- The piece of a toy microscope that a child's eye rests on. It also keeps the lens in its seat.
- Heights run from the tube's end towards the eye; all parts share one axis.
- Lens: 16 mm across, its edge flush with the tube's end, with a clear middle of 14 mm that bulges by 0.3 mm.
- A two-part collar closes round the piece from the sides. Inside, it has a space of 11.2 mm radius up to 1.5 mm high, then an opening 19 mm across from 1.7 to 3.8 mm.
- Outside, the collar's top falls away as a cone.
- It need not turn, but must not pull off.
- Load: 10 N from any side or along the axis.
- Touches a three-year-old's face, so no sharp edges. One a toy, 100,000 a year.

Since the collar closes from the sides, the cup can be a single turned shape with a foot too wide to leave it.

- The foot is 21.8 mm across and 1.4 mm thick at its edge. It overlaps the collar's 19 mm opening by 1.4 mm all round, with about 0.1 mm of play in height. No glue or thread is needed.
- Its inner edge, at 7.1 mm radius, covers the outer 0.9 mm of the lens and leaves the bulge free.
- An 18.6 mm neck passes the opening, then flares to a 28.8 mm rim that spreads the pressure round a child's eye. The rim's edges are rounded by 0.6 to 0.8 mm, and its face dishes in towards the 14 mm sight hole.
- The whole cup is 12 mm high.

It is injection moulded in ABS. The neck is undercut between foot and rim, so the mould splits along the axis, with a core from each end for the bore.

The part in build123d (millimetres):

```python
"""Eyecup, about z towards the eye; the tube's end, from which the brief counts heights, is at z = 46.6."""

from build123d import *

TUBE_TOP = 46.6
EYECUP_R, EYECUP_BORE, EYECUP_TOP, NECK_R = 14.4, 7, 58.6, 9.4


def outline(corners, plane=Plane.XY):
    """A closed sketch; a corner's third number is its radius."""
    with BuildSketch(plane) as sketch:
        Polygon(*[c[:2] for c in corners], align=None)
        for u, v, radius in (c for c in corners if len(c) > 2 and c[2]):
            fillet(sketch.vertices().sort_by_distance((u, v, 0))[0], radius)
    return sketch.sketch


def turned(profile, at=Location(), mode=Mode.ADD):
    """A body of revolution from corners (radius, height)."""
    plane = Plane(at)
    revolve(outline(profile, Plane(plane.origin, x_dir=plane.x_dir, z_dir=-plane.y_dir)), Axis(plane.origin, plane.z_dir), mode=mode)


with BuildPart() as cup:
    turned([(EYECUP_BORE + 0.1, TUBE_TOP), (10.9, TUBE_TOP), (10.9, TUBE_TOP + 1.4), (NECK_R - 0.1, TUBE_TOP + 1.6), (NECK_R - 0.1, EYECUP_TOP - 5.8, 1.5), (EYECUP_R, EYECUP_TOP - 3, 0.8),
            (EYECUP_R - 0.1, EYECUP_TOP, 0.6), (EYECUP_R - 1.4, EYECUP_TOP, 0.6), (10.2, EYECUP_TOP - 2.6, 8), (EYECUP_BORE, EYECUP_TOP - 3.8)])

result = cup.part
```
